Six bell cranks turn the lift of two pistons into the outward travel of a gripper's jaws. One part should serve both jaw sets. Positions are from the pivot.

- Pivot: a 4 mm hardened pin across a pocket 8.2 mm wide.
- Pocket: its outer wall is 5.5 mm outward and reaches 9.5 mm up. Its upright corners have a 3.1 mm radius.
- Jaw: driven by a 3 × 8 mm pin in an upright slot, beside a gap 4.2 mm wide. The pin's centre must stay between 11.1 and 18 mm up.
- Jaw travel: from 13 mm inward to 8 mm outward on one set; from 8 mm inward to 7 mm outward on the other.
- Piston: lifts a fork 6.1 mm high on the inward side, with up to 300 N and no more than 10 mm stroke. The fork's lips end 5 mm inward, with 0.3 mm chamfers, and its closed end is 11.3 mm inward.
- Greased, indoors. 1,200 a year.

The jaw's slot fixes the long arm almost by itself. At 13 mm inward, a 17 mm arm would hold its pin only 10.95 mm up, which is too low; anything over 18 mm would hit the top. I take 17.5 mm.

The short arm is 8 mm and uses 9.72 mm of piston stroke for 21 mm of jaw travel. The arms stand 85° apart, which brings the short one within about 5° of level at mid-swing on both sets, where it has the best leverage.

Fully open, the long arm's centreline passes the top of the pocket wall with only 0.6 mm to spare, so its back is hollowed.

The plate is 4 mm thick, with a collar 8 mm wide on the pivot. Head and jaw forces add to about 330 N, or 10 MPa on the pin. The round head has a 3 mm radius, to roll and slide in the fork. It is milled from 16MnCr5 and case-hardened against wear.

The drive pin's hole is 2.995 to 3.000 mm, honed after hardening. That is 0.002 to 0.013 mm under an m6 pin, which grips it and stretches the eye's hardened 1.2 mm wall to no more than about 600 MPa. A 2.98 mm hole would be 0.022 to 0.028 mm under the pin; that means 1,000 MPa or more, which could crack the wall.

The part in FreeCAD (millimetres):

```python
"""Crank, drawn lying flat: the pivot's axis is z, x points outward and y up, with the jaw's pin straight above the pivot."""

import math
import FreeCAD as App
import Part
from FreeCAD import Vector

LEAD = 0.3  # chamfer at the mouth of a hole
PRESS = 0.0025  # a hole that holds a pin is drawn so much under it: the middle of 2.995 to 3.000, honed after hardening
SLIP = 0.03  # and one that lets it slide, so much over
ROOT_R = 0.5  # in the inside corners of hardened pieces
PIVOT_PIN = (4, 20)
DRIVE_PIN = (3, 8)
LONG_ARM = 17.5
SHORT_ARM = 8
ARM_SPREAD = 85  # degrees between the arms
CRANK_T = 4
BOSS_R, EYE_R, HEAD_R = 4, 2.7, 3
WAIST_R, BELLY_R, THROAT_R = 9, 26, 1.6
COLLAR = (6, 8)  # on the pivot: diameter, width over both
PIVOT_BORE = PIVOT_PIN[0] + SLIP


def polar(r, angle):
    return Vector(r * math.cos(math.radians(angle)), r * math.sin(math.radians(angle)), 0)


def between(a, ra, b, rb):
    """The point that lies ra from a and rb from b, on the left of the way from a to b."""
    span = (b - a).Length
    along = (ra**2 - rb**2 + span**2) / (2 * span)
    way = (b - a).normalize()
    return a + way * along + Vector(-way.y, way.x, 0) * math.sqrt(ra**2 - along**2)


CRANK_EYE = Vector(0, LONG_ARM, 0)
CRANK_HEAD = polar(SHORT_ARM, 90 + ARM_SPREAD)


def arc(centre, start, end, turn):
    """The edge from start to end about centre, counterclockwise if turn is 1, clockwise if it is -1."""
    a, b = start - centre, end - centre
    sweep = (turn * (math.atan2(b.y, b.x) - math.atan2(a.y, a.x))) % (2 * math.pi)
    half = App.Rotation(Vector(0, 0, 1), turn * math.degrees(sweep) / 2)
    return Part.Arc(start, centre + half.multVec(a), end).toShape()


def crank_outline():
    """Boss, eye and round head, joined by a hollow back that clears the pocket's outer wall, a belly, and two throats that clear the fork's lips."""
    boss, eye, head = Vector(0, 0, 0), CRANK_EYE, CRANK_HEAD
    waist = between(eye, EYE_R + WAIST_R, boss, BOSS_R + WAIST_R)
    upper = between(head, HEAD_R + THROAT_R, boss, BOSS_R + THROAT_R)
    lower = between(boss, BOSS_R + THROAT_R, head, HEAD_R + THROAT_R)
    belly = between(eye, BELLY_R - EYE_R, upper, BELLY_R + THROAT_R)

    def toward(centre, r, other):
        return centre + (other - centre).normalize() * r

    start = point = toward(boss, BOSS_R, waist)
    edges = []
    for centre, end, turn in (
        (waist, toward(eye, EYE_R, waist), -1),
        (eye, toward(belly, BELLY_R, eye), 1),
        (belly, toward(belly, BELLY_R, upper), 1),
        (upper, toward(head, HEAD_R, upper), -1),
        (head, toward(head, HEAD_R, lower), 1),
        (lower, toward(boss, BOSS_R, lower), -1),
        (boss, start, 1),
    ):
        edges.append(arc(centre, point, end, turn))
        point = end
    return Part.Face(Part.Wire(edges))


def closed_circles(shape):
    return [e for e in shape.Edges if isinstance(e.Curve, Part.Circle) and e.isClosed()]


outline = crank_outline()
outline.translate(Vector(0, 0, -CRANK_T / 2))
crank = outline.extrude(Vector(0, 0, CRANK_T))
collar = Part.makeCylinder(COLLAR[0] / 2, COLLAR[1], Vector(0, 0, -COLLAR[1] / 2))
crank = crank.fuse(collar).removeSplitter()
crank = crank.makeFillet(ROOT_R, [e for e in closed_circles(crank) if abs(e.CenterOfMass.z) < CRANK_T / 2 + 0.01])

pivot_hole = Part.makeCylinder(PIVOT_BORE / 2, COLLAR[1] + 2, Vector(0, 0, -COLLAR[1] / 2 - 1))
eye_hole = Part.makeCylinder((DRIVE_PIN[0] - PRESS) / 2, CRANK_T + 2, CRANK_EYE - Vector(0, 0, CRANK_T / 2 + 1))
crank = crank.cut(pivot_hole).cut(eye_hole)
crank = crank.makeChamfer(LEAD, [e for e in closed_circles(crank) if e.Curve.Radius < PIVOT_BORE / 2 + 0.01])

result = crank
Part.show(result)
```
